Please design the lid that closes a small servo from below and traps its circuit board. Datum: centre of the base, z up, all in mm.

- The case above starts at z = 4.3, 41 x 20 outside and 17.8 wide inside, with screw posts of up to 2.45 radius.
- Four screws at (±17.9, ±7.4), 2 x 28, heads 3.8 x 1.6. They must reach at least 4.5 into a part that starts at z = 25, and no head may stand below the base.
- The board is 36.4 x 15.6 x 0.8 with its top at z = 4.3, cut back to 2.15 radius round each screw. Solder joints and wires under it reach down to z = 2.3.
- A rubber lead grommet sits in the +x end wall: neck 6 x 3.2, to be squeezed to 2.8 between lid and case, centred at z = 2.9, inner flange 7.6 wide and 1.2 thick.

It sees dust and knocks. We need 50,000 a year.

A shallow tray with posts, ledges and a notch is a simple open-and-shut moulding. I use glass-filled nylon, which bears the screws' clamping.

The floor is 1.1 mm thick, and its top lies 1.2 mm below the lowest wire. Corner ledges stop 0.15 mm under the board: it is trapped, but the cover still closes on its seam and not on the board.

The screw heads sit in corner reliefs 1.9 mm deep. A 1.6 mm head then stays 0.3 mm above the base, and a 28 mm screw reaches z = 29.9, which is 4.9 mm into the upper part. Each head bears on 2.4 mm of plastic.

Lips 0.8 mm high along both long sides enter the case with 0.05 mm of play and cover the seam there against dust. The short ends have no lip: there only the flat faces, which the screws hold together, keep dust out. The lips' inner edges are chamfered to lead the board in. The grommet's notch is open at the top, so the rubber drops in, and a wider seat behind the wall takes its flange. The lower edge is bevelled.

The model, in FreeCAD:

```python
"""Bottom cover."""

import FreeCAD as App
import Part
from FreeCAD import Vector

LENGTH, WIDTH, CORNER_R, WALL = 41, 20, 0.7, 1.1
LOW_SEAM = 4.3
LIP, LIP_H, LIP_PLAY = 0.8, 0.8, 0.05  # lips along both long sides, inside the seam
SCREW_X = 17.9
SCREW_Y = 7.4
SCREW_HOLE = 2.2
LEAD_IN = 0.3
BEVEL_W, BEVEL_H = 1, 1.9
RELIEF_R, RELIEF_H = 2.1, 1.9
LEDGE_R, LOW_POST_R = 3.2, 1.9  # ledges and posts at the board's corners
POST_R = 2.45
BOARD_T = 0.8
BOARD_FLOAT = 0.15
BOARD_Z = LOW_SEAM - BOARD_T
WIRE_D = 1.2
LEAD_Z = BOARD_Z - WIRE_D / 2  # under the board: so low, the grommet lets the servo tilt into its bay
NECK_W = 6
NECK_H = 2 * (LOW_SEAM - LEAD_Z)
FLANGE = 0.8
FLANGE_T = 1.2
CORNERS = [(sx * SCREW_X, sy * SCREW_Y) for sx in (-1, 1) for sy in (-1, 1)]


def rounded_rectangle(x0, x1, y0, y1, z, r):
    """A closed wire at height z, with corners of radius r."""
    up = Vector(0, 0, 1)
    return Part.Wire([
        Part.makeLine(Vector(x0 + r, y0, z), Vector(x1 - r, y0, z)),
        Part.makeCircle(r, Vector(x1 - r, y0 + r, z), up, 270, 360),
        Part.makeLine(Vector(x1, y0 + r, z), Vector(x1, y1 - r, z)),
        Part.makeCircle(r, Vector(x1 - r, y1 - r, z), up, 0, 90),
        Part.makeLine(Vector(x1 - r, y1, z), Vector(x0 + r, y1, z)),
        Part.makeCircle(r, Vector(x0 + r, y1 - r, z), up, 90, 180),
        Part.makeLine(Vector(x0, y1 - r, z), Vector(x0, y0 + r, z)),
        Part.makeCircle(r, Vector(x0 + r, y0 + r, z), up, 180, 270),
    ])


def plan(z, inset=0.0, ends=None, width=None):
    """The case's outline at height z, or a rectangle between two x."""
    x0, x1 = ends or (inset - LENGTH / 2, LENGTH / 2 - inset)
    y = (width or WIDTH - 2 * inset) / 2
    return rounded_rectangle(x0, x1, -y, y, z, CORNER_R)


def corner_pads(radius, height):
    """Four pads that are round about the case screws and run out through the corners."""
    half = 3 + radius
    pads = []
    for sx in (-1, 1):
        for sy in (-1, 1):
            x, y = sx * (SCREW_X + 3), sy * (SCREW_Y + 3)
            outline = rounded_rectangle(x - half, x + half, y - half, y + half, 0, radius)
            pads.append(Part.Face(outline).extrude(Vector(0, 0, height)))
    return Part.makeCompound(pads)


def bottom_skin():
    return [plan(0, BEVEL_W), plan(BEVEL_H, 0.15), plan(LOW_SEAM, 0.1)]


cover = Part.makeLoft(bottom_skin(), True, True)
inner = WALL + LIP_PLAY
lip_x = SCREW_X - POST_R - LIP_PLAY
lip_y = WIDTH / 2 - inner - LIP  # inner side of the lips
lips = [
    Part.makeBox(2 * lip_x, LIP, LIP_H, Vector(-lip_x, y, LOW_SEAM))
    for y in (-lip_y - LIP, lip_y)
]
cover = cover.multiFuse(lips).removeSplitter()

tray = dict(ends=(WALL - LENGTH / 2, LENGTH / 2 - WALL), width=2 * lip_y)
pocket = Part.Face(plan(BOARD_Z, **tray)).extrude(Vector(0, 0, LOW_SEAM + LIP_H - BOARD_Z))
floor = plan(WALL, ends=(WALL + 0.6 - LENGTH / 2, LENGTH / 2 - WALL - 0.6), width=tray["width"] - 0.1)
pocket = pocket.fuse(Part.makeLoft([floor, plan(BOARD_Z, **tray)], True, True))
pocket = pocket.cut(corner_pads(LEDGE_R, BOARD_Z - BOARD_FLOAT))
pocket = pocket.cut(corner_pads(LOW_POST_R, LOW_SEAM + LIP_H))
cover = cover.cut(pocket.removeSplitter()).removeSplitter()

# the lips lead the board in
lead_edges = [
    e for e in cover.Edges
    if abs(e.BoundBox.Center.z - LOW_SEAM - LIP_H) < 1e-3
    and abs(abs(e.BoundBox.Center.y) - lip_y) < 1e-3
    and abs(e.Length - 2 * lip_x) < 1e-3
]
cover = cover.makeChamfer(LEAD_IN, lead_edges)

cover = cover.cut(corner_pads(RELIEF_R, RELIEF_H))
for x, y in CORNERS:
    cover = cover.cut(Part.makeCylinder(SCREW_HOLE / 2, LOW_SEAM, Vector(x, y, 0)))

# notch for the grommet, and a seat for its inner flange
notch_x = LENGTH / 2 - WALL
notch_z = LEAD_Z - NECK_H / 2
seat_w = NECK_W + 2 * FLANGE + 0.2
cover = cover.cut(Part.makeBox(2 * WALL, NECK_W, NECK_H, Vector(notch_x, -NECK_W / 2, notch_z)))
cover = cover.cut(Part.makeBox(FLANGE_T, seat_w, NECK_H, Vector(notch_x - FLANGE_T, -seat_w / 2, notch_z)))

result = cover.removeSplitter()
Part.show(result)
```
